To shut a pulse valve, this part is pressed onto the flat end of an aluminium seat tube, 22 mm inside and 26.5 mm outside, by 0.86 MPa of air and an 8 N spring, and then lifts 6 mm for each of a million pulses. Measured up from the seat, a rubber diaphragm lies on it at 3.5 mm, with a 31 mm steel plate on top; a 5 mm rivet on the axis holds the stack with 2 kN, through a 15 mm washer underneath. Only the diaphragm guides it, inside a bowl 50 mm across, in wet air from -30 to 70 °C; the yearly need is 30,000.

The air alone presses with 0.86·π·11² = 327 N. With the spring that makes 335 N on the seat's 171 mm², or 2 MPa. PA6 bears this, and is soft enough to bed down on a machined aluminium face. Under the washer the rivet's 2 kN makes 13 MPa, which it also bears.

With no stem to guide it, the disc can land off centre. At 32 mm across it reaches 2.75 mm past the seat's rim all round, and leaves a 9 mm ring of bowl for the air.

The thickness of 3.5 mm follows from the diaphragm's place and suits moulding. The upper edge has a 1.5 mm radius, so that no sharp corner meets the flexing rubber. The side has 2 degrees of draft.

It is injection moulded through a web in the middle, so no weld line crosses the sealing face. The web is then drilled out to a 5.2 mm hole for the rivet.

The model, in FreeCAD:

```python
"""Sealing disc."""

from math import radians, tan

import FreeCAD as App
import Part
from FreeCAD import Vector

DRAFT = 2
SLOPE = tan(radians(DRAFT))
DISC_D, DISC_T, DISC_EDGE = 32, 3.5, 1.5
RIVET_HOLE = 5.2

disc = Part.makeCone(DISC_D / 2, DISC_D / 2 - DISC_T * SLOPE, DISC_T)
top_edges = [e for e in disc.Edges if e.BoundBox.ZMin > DISC_T / 2]
disc = disc.makeFillet(DISC_EDGE, top_edges)

hole = Part.makeCylinder(RIVET_HOLE / 2, DISC_T + 2, Vector(0, 0, -1))
result = disc.cut(hole)

Part.show(result)
```
